- Closes the underside of a miniature servo, supports its circuit board and lets the lead out.
- Datum: middle of the underside, z up, x along the case.
- Housing above: joint at z = 5.0, outline 19.56 x 7.86. Its tongues reach 0.6 below the joint, 18.42 x 6.72 overall. The cover must stay on them.
- Board: 11.9 x 6.4 x 0.6, centred at x = -3.1, underside at z = 3.8. The tongues bear on its top at x = 0.4 and at the two corners near x = -9, outward of y = 2.65 on both sides.
- Motor: 6.0 across at x = 6.2, lower end at z = 0.7.
- Lead: three 0.9 wires side by side, leaving at the -x end, centred on y = -0.9, as low as possible. It is already soldered when the cover goes on, with a bare free end.
- Band: clear adhesive tape, 8.5 wide and 0.05 thick, wound tight round housing and cover at x = -1.6 to 6.9. It passes under the floor.
- Outdoor dust; 30,000 a year.

A plain tub does most of this job: PA6, injection moulded, with 0.6 mm walls and floor and 0.5 degrees of draft. The motor's end then clears the floor by 0.1 mm.

- The cavity is 0.03 mm a side smaller than the tongues, which holds the cover during assembly. A moulding spread of 0.05 mm on each part can use up these 0.06 mm across, so it is the band that keeps the cover on without screws. A 0.15 mm chamfer leads the tongues in.
- Four ledges rise to z = 3.8 directly under the tongues. The board is clamped there and isn't bent.
- The end wall is eased to 0.06 mm round the motor can.
- The lead's notch is 2.9 mm wide, for 2.7 mm of wire, and 1.6 mm high. It cuts through the floor's edge, so mould steel rising through the floor can form it without a slide.
- Inside, the notch widens as a funnel, which catches the lead's free end as the cover slides on: by 0.3 mm a side in the floor, but by only 0.1 mm at the end wall's inner face.
- By itself the notch lets dust in: 2.7 mm² stay open round the wires, most of it in the 0.65 mm below them. So once the cover is on, the whole notch, 2.9 x 1.6 mm, is filled round the wires with a silicone-free elastic sealant (MS polymer), flush with the underside. That takes about 2 mm³, and the lead lies still until it has cured. To open the servo, the sealant is cut out. Silicone won't do: its vapour fouls the motor's brushes.

The part in CadQuery (millimetres):

```python
"""Bottom cover. Tub for the board and the motor's end, with the lead's notch. Origin: middle of its underside."""

import math
import cadquery as cq

CASE_L = 19.7
CASE_W = 8.2
TAPE_T, LABEL_T = 0.05, 0.05
BODY_W = CASE_W - 2 * (LABEL_T + TAPE_T)
COVER_H, MIDDLE_H = 5.0, 8.1
CORNER_R = 0.5
EDGE_R = 0.3
DRAFT = 0.5
WALL = 0.6
INNER_R, ROOT_R = 0.2, 0.12
LEAD_IN, WIDE_LEAD_IN = 0.15, 0.3  # the wide one wherever the wall has room for it
TONGUE_H = 0.6
POST_W = 0.8
BASE_Z = TAPE_T  # the servo stands on its band
LOW_SEAM_Z = BASE_Z + COVER_H
# module and count of the gears in the housing; here their sizes serve only to place the motor, at MOTOR_X
MOTOR_PINION, WHEEL_1 = (0.15, 10), (0.15, 36)
PINION_3, WHEEL_4 = (0.2, 10), (0.2, 32)
PINION_4, OUTPUT_WHEEL = (0.25, 12), (0.25, 24)


def centres(pinion, wheel):
    module, count = pinion
    return module * (count + wheel[1]) / 2


OUTPUT_X = -5.95
PIN_A_X = OUTPUT_X + centres(PINION_4, OUTPUT_WHEEL)
PIN_B_X = PIN_A_X + centres(PINION_3, WHEEL_4)
MOTOR_X = PIN_B_X + centres(MOTOR_PINION, WHEEL_1)
MOTOR_D = 6.0
MOTOR_CLEAR = 0.06
BOARD_T = 0.6
BOARD_Z = LOW_SEAM_Z - TONGUE_H - BOARD_T
CLAMP_X, CLAMP_Y = 0.4, 2.65  # tongues above and ledges below hold the board's edges here, and its two corners at the -x end
WIRE_D = 0.9
LEAD_Y = -0.9
NOTCH_PLAY = 0.1
NOTCH_W, NOTCH_H = 3 * WIRE_D + 2 * NOTCH_PLAY, WALL + WIRE_D + NOTCH_PLAY


def lean(height):
    """How far a drafted wall draws in over that height."""
    return height * math.tan(math.radians(DRAFT))


def plan(inset, radius, width=CASE_W):
    """The case's outline 8.1 above the joint, drawn in all round."""
    return cq.Sketch().rect(CASE_L - 2 * inset, width - 2 * inset).vertices().fillet(radius)


def lead_notch():
    """The lead's way through the cover's lower edge. It opens inward as a funnel, which takes the lead's free end as the cover goes on.
    Sealant then fills it round the wires, against dust."""
    return (
        cq.Workplane("YZ", origin=(-CASE_L / 2, LEAD_Y, NOTCH_H / 2))
        .rect(NOTCH_W, NOTCH_H)
        .workplane(offset=WALL)
        .rect(NOTCH_W, NOTCH_H)
        .workplane(offset=WIDE_LEAD_IN)
        .center(0, WIDE_LEAD_IN / 2)
        .rect(NOTCH_W + 2 * WIDE_LEAD_IN, NOTCH_H + WIDE_LEAD_IN)
        .loft(ruled=True)
    )


inset = lean(MIDDLE_H)
half_l = CASE_L / 2 - inset - WALL
rim = cq.Plane(origin=(0, 0, COVER_H), xDir=(1, 0, 0), normal=(0, 0, -1))  # faces down, the way the walls draw in

cavity = (
    cq.Workplane(rim)
    .placeSketch(plan(inset + WALL, INNER_R, BODY_W))
    .extrude(COVER_H - WALL, taper=DRAFT)
    .faces("<Z")
    .edges()
    .fillet(ROOT_R)
)
cover = (
    cq.Workplane(rim)
    .placeSketch(plan(inset, CORNER_R - inset, BODY_W))
    .extrude(COVER_H, taper=DRAFT)
    .faces("<Z")
    .edges()
    .fillet(EDGE_R)
    .cut(cavity)
)
cover = cover.newObject(cover.faces(">Z").val().innerWires()).edges().chamfer(LEAD_IN)

ledges = (  # ledges hold the board up against the housing's tongues
    cq.Workplane("XY", origin=(0, 0, WALL))
    .pushPoints([(x, side * (CLAMP_Y + POST_W / 2)) for x in ((POST_W - INNER_R) / 2 - half_l, CLAMP_X) for side in (1, -1)])
    .rect(POST_W, POST_W)
    .extrude(BOARD_Z - BASE_Z - WALL, taper=DRAFT)
)
motor_r = MOTOR_D / 2 + MOTOR_CLEAR
motor = cq.Workplane(  # the end wall is eased round the motor
    obj=cq.Solid.makeCone(motor_r, motor_r + lean(COVER_H - WALL), COVER_H - WALL, pnt=cq.Vector(MOTOR_X, 0, WALL))
)

result = cover.union(ledges).cut(motor).cut(lead_notch())
```
